Needed: the top of a drone motor's rotating shell, which joins shaft, steel ring, magnets and propeller. Heights are from the motor's mounting face.

- Shaft: 3.99 mm, enters from below, its end at 28 mm, the last 1 mm tapering to 3.39 mm; it must hold for good.
- Steel ring: 25.5 mm bore, 28 mm outside, top edge at 21 mm, with a 0.3 mm chamfer inside.
- Fourteen magnets inside the ring, 4 mm wide, tops at 18 mm; they need locating.
- Windings reach 19.2 mm, within 22 mm diameter. They need 0.8 mm clearance and cooling air.
- A 5.8 mm spring pushes up at 20 mm.
- Propeller: seat at 24.5 mm, hub 6 mm high, bore 8.15 mm with flats 7.15 mm apart. Above it are a 1.6 mm washer and an M6 nut threaded 8 mm deep, tightened to 2 N m.
- 11.6 N thrust, 0.21 N m, 12,400 rpm.
- 120,000 a year.

Everything on this part must run true to the shaft bore, so it is turned from 6061-T6 bar, with the openings milled afterwards.

The 3.96 mm bore grips the shaft by 0.03 mm. Its last 0.5 mm is 3.8 mm wide, which clears the shaft's tapered nose, and ends in a flat floor at 28 mm. A 25.54 mm skirt presses into the steel ring up to a shoulder at 21 mm. Fourteen notches, 4.1 mm wide and 1.5 mm high, in the skirt's lower edge set the magnets' height and spacing.

Six 5.5 mm vents lie over the windings. Scallops cut with an 8 mm ball-nosed tool leave six spokes between them, which fan air through.

The propeller sits on a 12 mm seat and an 8 mm boss with flats 7 mm apart. The boss is 5 mm high, 1 mm below the hub's top, so the washer clamps the hub. The M6 stud ends at 39 mm, 6.9 mm into the nut. Its 4.6 mm relief is the weakest section: 2 N m pulls with about 1.7 kN, or 100 MPa. About half of the torque also twists the relief, with 52 MPa in shear. Together that is about 135 MPa, half of the alloy's 276 MPa yield strength.

CAD program (FreeCAD, mm):

```python
"""Bell top."""

import FreeCAD as App
import Part
from FreeCAD import Vector
import math

MOTOR_D = 28
BEARING_BORE = 4
LEAD_IN = 0.3
STATOR_H = 12
STATOR_Z = 6
POLES = 14
MAGNET_W = 4
RING_TOP = 21
RING_BORE = 25.5
RING_PRESS = 0.04
BELL_Z, CROWN_Z, PROP_SEAT_Z, PROP_SEAT_D = 20, 24, 24.5, 12
MAGNET_TOP = STATOR_Z + STATOR_H
SKIRT_BORE, FINGER_H, MAGNET_PLAY = 23.8, 1.5, 0.1  # the bell's skirt is pressed into the ring, and its fingers space the magnets
SKIRT_Z = MAGNET_TOP - FINGER_H
CROWN_CHAMFER = 0.8
SPOKES, BELL_VENT_D, BELL_VENT_R = 6, 5.5, 9.1
SCALLOP_D, SCALLOP_FROM, SCALLOP_Z = 8, 10.2, 21.5
BOSS_D, BOSS_FLATS, BOSS_H = 8, 7, 5  # propeller seat, 8 mm with two flats
STUD_D = 6
STUD_TOP = 39
STUD_RELIEF_D = 4.6
STUD_RELIEF_W = 2
SHAFT_PLAY = 0.01  # the shaft slides in the motor's 4 mm bearings
SHAFT_D = BEARING_BORE - SHAFT_PLAY
SHAFT_TO = 28
SHAFT_PRESS = 0.03
BELL_DRILL_D, BELL_REAM_TO = 3.8, SHAFT_TO - 0.5

X, Z = Vector(1, 0, 0), Vector(0, 0, 1)
ORIGIN = Vector(0, 0, 0)

bore, spigot, boss_top, c = (SHAFT_D - SHAFT_PRESS) / 2, (RING_BORE + RING_PRESS) / 2, PROP_SEAT_Z + BOSS_H, LEAD_IN
root, thread_in = STUD_RELIEF_D / 2, (STUD_D - STUD_RELIEF_D) / 2
profile = [
    (bore, BELL_Z), (SKIRT_BORE / 2, BELL_Z), (SKIRT_BORE / 2, SKIRT_Z), (spigot - c, SKIRT_Z), (spigot, SKIRT_Z + 2 * c), (spigot, RING_TOP),
    (MOTOR_D / 2, RING_TOP), (MOTOR_D / 2, CROWN_Z - CROWN_CHAMFER), (MOTOR_D / 2 - CROWN_CHAMFER, CROWN_Z),
    (PROP_SEAT_D / 2, CROWN_Z), (PROP_SEAT_D / 2, PROP_SEAT_Z), (BOSS_D / 2, PROP_SEAT_Z), (BOSS_D / 2, boss_top - c), (BOSS_D / 2 - c, boss_top),
    (root, boss_top), (root, boss_top + STUD_RELIEF_W), (STUD_D / 2, boss_top + STUD_RELIEF_W), (STUD_D / 2, STUD_TOP - thread_in), (root, STUD_TOP), (0, STUD_TOP),
    (0, SHAFT_TO), (BELL_DRILL_D / 2, SHAFT_TO), (BELL_DRILL_D / 2, BELL_REAM_TO), (bore, BELL_REAM_TO),
]
points = [Vector(x, 0, z) for x, z in profile]
bell = Part.Face(Part.makePolygon(points + points[:1])).revolve(ORIGIN, Z, 360)

# a notch for the end of each magnet
notch_w = MAGNET_W + MAGNET_PLAY
notch = Part.makeBox(MAGNET_W, notch_w, FINGER_H, Vector(RING_BORE / 2 - MAGNET_W / 2, -notch_w / 2, SKIRT_Z))
for i in range(POLES):
    bell = bell.cut(notch.rotated(ORIGIN, Z, i * 360 / POLES))

for x in (-(BOSS_FLATS + 1) / 2, (BOSS_FLATS + 1) / 2):
    bell = bell.cut(Part.makeBox(1, BOSS_D, BOSS_H, Vector(x - 0.5, -BOSS_D / 2, PROP_SEAT_Z)))

# the spokes between the scallops fan air through the windings
r = SCALLOP_D / 2
axis_z = SCALLOP_Z + r
tip = Vector(SCALLOP_FROM - r, 0, axis_z)
middle = Vector(SCALLOP_FROM - r * math.sqrt(0.5), r * math.sqrt(0.5), axis_z)
side = Vector(SCALLOP_FROM, r, axis_z)
outer_side = Vector(SCALLOP_FROM + MOTOR_D / 2, r, axis_z)
outer = Vector(SCALLOP_FROM + MOTOR_D / 2, 0, axis_z)
outline = Part.Wire([
    Part.Arc(tip, middle, side).toShape(),
    Part.LineSegment(side, outer_side).toShape(),
    Part.LineSegment(outer_side, outer).toShape(),
    Part.LineSegment(outer, tip).toShape(),
])
scallop = Part.Face(outline).revolve(Vector(0, 0, axis_z), X, 360)
vent = Part.makeCylinder(BELL_VENT_D / 2, CROWN_Z - BELL_Z + 2, Vector(BELL_VENT_R, 0, BELL_Z - 1))
angles = [(i + 0.5) * 360 / SPOKES for i in range(SPOKES)]
for angle in angles:
    bell = bell.cut(scallop.rotated(ORIGIN, Z, angle))
for angle in angles:
    bell = bell.cut(vent.rotated(ORIGIN, Z, angle))

result = bell.removeSplitter()
Part.show(result)
```
